- Drives a knife spindle that slides lengthwise, while this shaft stays in place.
- Datum: left face of the left bearing; positive toward the pulley, mm.
- Bearings 6004 (20 × 42 × 12) at 0 to 12 and 19 to 31, with 7 mm spacers to the right of each.
- Pulley: bore 20, from 38 to 83, key 6 × 6 × 28 centred at 63. An M8 screw and washer clamp it endwise.
- Spindle tail: 12 diameter, its end moving between −65 and −49. Its cross pin, 4 × 18, moves between −73 and −57.
- A nut on the spindle comes as near as −76.
- Friction disc: bore 20, from −63 to −39, with an M6 set screw at −44.
- Load: 3.5 N·m at 1,100 rpm; 250 N belt pull at 74.
- 300 a year.

The spindle must slide 16 mm and still be driven, so the left end is a socket: a 12.5 mm hole, 28 deep, crossed by a 4.3 mm slot, 21 deep. The pin stays in the slot at both ends of its travel. At 3.5 N·m each end of the pin presses with about 230 N on 2.75 mm of slot, a nominal 21 MPa.

The socket's hole ends at −47, so the disc's set screw lands on solid steel.

I turn the shaft from C45. A 25 mm collar, 5 long, locates the first bearing. The seats are 20.01 mm for a light press, and the rest is 19.96 so that disc and pulley slide on. The shaft ends at 82, 1 mm inside the pulley, so the washer clamps pulley, spacers and inner rings against the collar.

The belt pulls 49 mm beyond the outer bearing's centre: 250 × 49/785 = 16 MPa. A milled keyway, 3.5 deep, takes the key.

CAD program (FreeCAD, mm):

```python
"""Drive shaft. z = 0 is its left end, at -75 on the brief's datum, and z runs toward the pulley.

The constants named _X count from a point 275 to the left of the brief's datum.
"""

import FreeCAD as App
import Part
from FreeCAD import Vector

PITCH = {3: 0.5, 4: 0.7, 5: 0.8, 6: 1, 8: 1.25, 10: 1.5}
RUN = 0.04
EDGE_BREAK = 0.5
SOCKET_X = 200
BEARINGS_X = (275, 294)
PULLEY_X = 306
KEY_X = 338
BEARING_SEAT = 20.01  # k6, for bearings 6004-2Z

LENGTH = 157
SHAFT_R = (20 - RUN) / 2
COLLAR_R = 25 / 2
SEAT_R = BEARING_SEAT / 2
COLLAR_Z = (70, BEARINGS_X[0] - SOCKET_X)
SEAT_END = PULLEY_X - SOCKET_X
BORE = (12.5, 28)
TAP = (8, 22)
DRIVE_SLOT, KEY = (4.3, 21), (6, 28)

# The (r, z) contour of the stepped shaft. Outer edges are chamfered.
contour = [
    (0, 0),
    (SHAFT_R - EDGE_BREAK, 0),
    (SHAFT_R, EDGE_BREAK),
    (SHAFT_R, COLLAR_Z[0]),
    (COLLAR_R - EDGE_BREAK, COLLAR_Z[0]),
    (COLLAR_R, COLLAR_Z[0] + EDGE_BREAK),
    (COLLAR_R, COLLAR_Z[1] - EDGE_BREAK),
    (COLLAR_R - EDGE_BREAK, COLLAR_Z[1]),
    (SEAT_R, COLLAR_Z[1]),
    (SEAT_R, SEAT_END),
    (SHAFT_R, SEAT_END),
    (SHAFT_R, LENGTH - EDGE_BREAK),
    (SHAFT_R - EDGE_BREAK, LENGTH),
    (0, LENGTH),
    (0, 0),
]
profile = Part.Face(Part.makePolygon([Vector(r, 0, z) for r, z in contour]))
shaft = profile.revolve(Vector(0, 0, 0), Vector(0, 0, 1), 360)

# Socket with a slot across its end
shaft = shaft.cut(Part.makeCylinder(BORE[0] / 2, BORE[1]))
shaft = shaft.cut(
    Part.makeBox(60, DRIVE_SLOT[0], DRIVE_SLOT[1], Vector(-30, -DRIVE_SLOT[0] / 2, 0))
)

# A tapped hole has three pitches of core hole under its thread.
pitch = PITCH[TAP[0]]
end = Vector(0, 0, LENGTH)
down = Vector(0, 0, -1)
shaft = shaft.cut(Part.makeCylinder(TAP[0] / 2, TAP[1], end, down))
shaft = shaft.cut(Part.makeCylinder((TAP[0] - pitch) / 2, TAP[1] + 3 * pitch, end, down))

# for a key DIN 6885
r = KEY[0] / 2
half = KEY[1] / 2
straight = half - r
outline = Part.Wire([
    Part.LineSegment(Vector(r, 0, -straight), Vector(r, 0, straight)).toShape(),
    Part.Arc(Vector(r, 0, straight), Vector(0, 0, half), Vector(-r, 0, straight)).toShape(),
    Part.LineSegment(Vector(-r, 0, straight), Vector(-r, 0, -straight)).toShape(),
    Part.Arc(Vector(-r, 0, -straight), Vector(0, 0, -half), Vector(r, 0, -straight)).toShape(),
])
keyway = Part.Face(outline).extrude(Vector(0, 5, 0))
keyway.translate(Vector(0, 6.5, KEY_X - SOCKET_X))
shaft = shaft.cut(keyway)

result = shaft.removeSplitter()
Part.show(result)
```
